An armrest's flange is held against the side of an upright steel post, a 25 x 25 mm square tube with 2 mm walls, by M8 screws that cross the whole post and are tightened to 15 kN. This part keeps the post from being crushed at one screw; the post may be drilled up to 16 mm for it, and both faces must stay flat, since the flange lies on one and the screw's head on the other. A sideways push on the armrest adds up to 6 kN of pull at a screw, and the post is welded and powder-coated afterwards; 80 a year.

Two 2 mm walls cannot hold 15 kN of clamping over a 21 mm gap, so the force needs a solid path from face to face. A turned steel tube, exactly as long as the post is wide at 25 mm, gives it.

S355 matches the post and welds to it without trouble. With 15.9 mm outside and a 9 mm bore, the section is 135 mm², and 15 kN gives 111 MPa. At the chamfered ends 80 mm² remain without the weld, which gives 189 MPa from tightening alone. If the push's 6 kN comes on top in full, 21 kN makes it 264 MPa, below the 355 MPa yield even without the weld. With 13.9 mm outside and the same bore, the ends would keep only 40 mm², and 21 kN would make it about 520 MPa, so they would rely on the weld. The outside slips into a 16 mm drilled hole, the largest that the post allows.

The 9 mm bore is the usual clearance hole for M8. A bore of 8.2 mm would leave 0.1 mm all round; a powder coat of 0.06 to 0.1 mm takes most or all of that, and nothing would be left for an error in the distance between two screws. At 9 mm there is 0.5 mm all round, and at least 0.4 mm of it remains after coating.

Each end has a 1.2 mm chamfer on its outer edge. The weld fills this groove and can be dressed flush without being ground away, so flange and screw head both sit flat.

The model, in CadQuery:

```python
"""Post sleeve."""

import cadquery as cq

outside, bore, length = 15.9, 9, 25  # outside, bore, length
WELD_CHAMFER = 1.2

# Both ends have a weld chamfer, so that the seams can be dressed flush.
result = (
    cq.Workplane("XY")
    .circle(outside / 2)
    .extrude(length)
    .faces("<Z or >Z")
    .edges()
    .chamfer(WELD_CHAMFER)
    .faces(">Z")
    .workplane()
    .hole(bore)
)
```
